Two posts carry the front of a small drone's computer, and clamp a thin camera board on the way. 1,000 posts a year.

- Below: a 3 mm frame plate with a 2.2 mm hole. An M2 x 8 screw comes up through it.
- Above: the camera board's underside, 10.5 mm over the plate. On that board stands a spacer 3.5 mm in diameter, then the computer. An M2 screw comes down through them and reaches 4.3 mm below the camera board's underside.
- The two screws must not meet.
- Load: up to 2 N in a hard landing, plus the screws' clamping force and motor vibration.
- Every gram shortens the flight.

The gap fixes the length at 10.5 mm. The lower screw enters 8 − 3 = 5 mm and the upper one 4.3 mm, so 1.2 mm stays free between their tips, and one M2 thread can run right through.

The outside is 3.5 mm, the same as the spacer above, so the clamping force passes straight through the camera board without bending it. That leaves a 0.75 mm wall round the thread. Metal is the safer choice for such a thin threaded wall, and aluminium 6061-T6 keeps the post to about 0.2 g, a third of the same post in steel.

It is turned from bar. The outer edges have a 0.2 mm chamfer.

The model, in CadQuery:

```python
"""Front standoff."""

import cadquery as cq

LEG_H, PLATE_T = 30, 3
DECK = LEG_H + PLATE_T
STANDOFF_D = 3.5
STANDOFF_H = 15
STANDOFF_EDGE = 0.2
THIN_T = 1
MAIN_Z = DECK + STANDOFF_H
CAMERA_STACK = 3.5  # mated height of the Hirose DF12 connectors between the camera board and the computer
ADAPTER_Z = MAIN_Z - CAMERA_STACK - THIN_T
FRONT_STANDOFF_H = ADAPTER_Z - DECK
outside = STANDOFF_D
bore = 2
height = FRONT_STANDOFF_H
edge = STANDOFF_EDGE

result = (
    cq.Workplane("XY")
    .circle(outside / 2)
    .extrude(height)
    .faces("<Z or >Z")
    .edges()
    .chamfer(edge)
    .faces(">Z")
    .workplane()
    .hole(bore)
)
```
